An encoder cover closes on the back of a motor and must keep water out to IP67. Please design the seal between them.

All sizes are from the motor's axis, y up. The motor side has a flat bed, 0.8 deep, that the cover closes metal to metal. The bed is a ring from radius 37.85 to 49.85, with an extension 47 wide reaching up to y = 67.5. The cover's mouth is a 76 mm round opening joined to a tower, 36.4 wide inside and open up to y = 63.2; the tower's outside ends at y = 66.2. The cover's screws lie outside the bed. Up to 100 C, and the cover may come off for service. Annual need: 6,000.

With metal stopping the cover, the bed's depth sets the squeeze: a 1 mm nitrile sheet closes to 0.8, or 20 per cent. The shape is flat and not round, so it is cut on a steel-rule die and needs no mould.

Rubber does not compress, it only moves aside, so the bed must not be full. The round part is 7.8 wide, from radius 38.5 to 46.3. Its section of 7.8 mm² lies in a room of 12 × 0.8 = 9.6 mm², which is 81 per cent.

Round the tower the gasket follows the opening, 36.4 wide and up to y = 63.2. It is 45 wide outside, which gives 4.3 at each side, and 3 across the top, where it ends level with the tower. No screw passes through it, so there are no holes to seal.

The model, in CadQuery:

```python
"""Cover gasket."""

import cadquery as cq

GASKET_T = 1
GASKET_GAP = 0.8
BED_HALF = 23.5
COVER_GASKET_W = 7.8
SIGNAL = dict(z=204, top=88, base=38.1, holes=29.4, thread=31.75, rim=29, bore=27.2, barrel=26, pad=40)
SOCKET_H = 21
COVER_BORE = 76
TOWER_HALF, TOWER_WALL, TOWER_ROOF = 21, 2.8, 3
TOWER_TOP = SIGNAL["top"] - SOCKET_H - GASKET_GAP


def keyhole(r, half, top, corner, t):
    """The cover's plan: a round cup, and the tower that carries the socket."""
    tower = cq.Workplane("XY").box(2 * half, top, t, centered=(True, False, False))
    return (
        cq.Workplane("XY")
        .circle(r)
        .extrude(t)
        .union(tower)
        .edges("|Z")
        .filter(lambda e: e.Center().y > 1)
        .fillet(corner)
    )


bore = COVER_BORE / 2 + 0.5
gasket = keyhole(bore + COVER_GASKET_W, BED_HALF - 1, TOWER_TOP, 5, GASKET_T)
opening = keyhole(bore, TOWER_HALF - TOWER_WALL, TOWER_TOP - TOWER_ROOF, 2, GASKET_T)

result = gasket.cut(opening)
```
